- Upright side of a square control panel's frame, 426 mm over its outer faces. It also carries a handle.
- Datum: the frame's outer face and the middle of its depth and length.
- Corner pieces meet both ends, 155 mm from the middle. Each is held by two M5 screws at ±56 mm in depth, 36 mm in from the outer face.
- Front plate: 3 mm thick, its face 58.9 mm forward, its edge 47.2 mm in. Buttons reach 60 mm behind it, and their leads need about 35 mm more.
- Back plate: M4 screws at ±110 mm along the length, 47 mm in.
- Handle: M6 screws from inside, at ±112 and ±140 mm, 30 mm forward.
- Hand pull: about 100 N. 40 a year.

Buttons and leads take 95 mm behind the front plate. A channel 130 mm deep gives almost 124 mm from that face to the back, so the wiring isn't squeezed.

I cut it from aluminium enclosure profile, because the profile already brings the awkward features along its whole length. A 3.2 mm groove holds the front plate's edge without screws. Two ports, 4.2 mm in bore, become M5 threads once they are tapped 15 mm deep at each end.

Sawn to 310 mm, it needs only drilling and tapping in a jig. Four 6.6 mm holes through the 5 mm outer wall take the handle's screws from inside, so no heads show. Two M4 threads in the rear wall hold the back plate. Spread over four M6 screws, a 100 N pull is a small load for this wall.

CAD program (build123d, mm):

```python
"""Side rim, drawn lying down: its length runs along X, its outer face is up at z = 0 and its front faces -Y."""

import itertools
from build123d import *

DOWN = (0, 0, -1)
FRONT = (0, -1, 0)
SIDES = (-1, 1)
CUT = Mode.SUBTRACT


def pm(half, middle=0):
    """The two values that lie half to each side of the middle."""
    return (middle - half, middle + half)


def grid(*values):
    """Every point that takes one of the given values on each axis."""
    return list(itertools.product(*(v if isinstance(v, tuple) else (v,) for v in values)))


TAP_DRILL = {3: 2.5, 4: 3.3, 5: 4.2, 6: 5, 8: 6.8, 10: 8.5, 12: 10.2, 16: 14, 20: 18.5}
CLEAR = {3: 3.4, 4: 4.5, 5: 5.5, 6: 6.6, 8: 9, 10: 11, 12: 13.5, 16: 17.5}
PENDANT = 426
PENDANT_D = 130
RIM_W = 53
RIM_WALL = 5
CORNER = 58
RIM_L, RIM_PORTS, RIM_GROOVE, BACK_SCREWS = PENDANT - 2 * CORNER, (pm(56), -36), 47, pm(110)
FACE_Y = -58.9
FACE_T = 3
GRIP_Y = -30
GRIP_Z = 126
GRIP_SCREWS = pm(14)


def boss(points, way, d, length, mode=Mode.ADD):
    """A cylinder from each point along way."""
    with Locations(*[Plane(p, z_dir=way).location for p in points]):
        Cylinder(d / 2, length, align=(Align.CENTER, Align.CENTER, Align.MIN), mode=mode)


def drill(points, way, d, depth):
    boss(points, way, d, depth, CUT)


def outline(*corners):
    """A sketch through corners (x, y), or (x, y, radius) where they are rounded."""
    with BuildSketch() as sketch:
        with BuildLine():
            Polyline(*[c[:2] for c in corners], close=True)
        make_face()
        for radius in sorted({c[2] for c in corners if len(c) > 2}):
            spots = [Vector(c[:2]) for c in corners if c[2:] == (radius,)]
            fillet([v for v in sketch.vertices() if any((Vector(v) - s).length < 1e-4 for s in spots)], radius)
    return sketch.sketch


def rim_section():
    """The pendant's profile: a channel with two screw ports, and a groove for the face plate."""
    d, t, port = PENDANT_D / 2, RIM_WALL, RIM_PORTS[1]
    front, rear = FACE_Y - 0.1, FACE_Y + FACE_T + 0.1
    return [(12 - d, 0), (-d, -12), (-d, 5 - RIM_W), (3 - d, -RIM_W), (front, -RIM_W), (front, -RIM_GROOVE), (rear, -RIM_GROOVE), (rear, -RIM_W),
            (15 - d, -RIM_W), (15 - d, port + 5), (t - d, port + 5), (t - d, -14), (14 - d, -t), (d - 14, -t), (d - t, -14), (d - t, port + 5),
            (d - 15, port + 5), (d - 15, port - 5), (d - t, port - 5), (d - t, -RIM_W), (d, -RIM_W), (d, -12), (d - 12, 0)]


def make_bottom_rim():
    with BuildPart() as rim:
        with BuildSketch(Plane.YZ):
            add(outline(*rim_section()))
            with Locations(grid(*RIM_PORTS)):
                Circle(TAP_DRILL[5] / 2, mode=CUT)
        extrude(amount=RIM_L / 2, both=True)
        for s in SIDES:
            drill(grid(s * RIM_L / 2, *RIM_PORTS), (-s, 0, 0), 5, 15)
        drill(grid(BACK_SCREWS, PENDANT_D / 2, -RIM_GROOVE), FRONT, 4, RIM_WALL)
    return rim.part


with BuildPart() as rim:
    add(make_bottom_rim())
    drill([(x + d, GRIP_Y, 0) for x in pm(GRIP_Z) for d in GRIP_SCREWS], DOWN, CLEAR[6], RIM_WALL)

result = rim.part
```
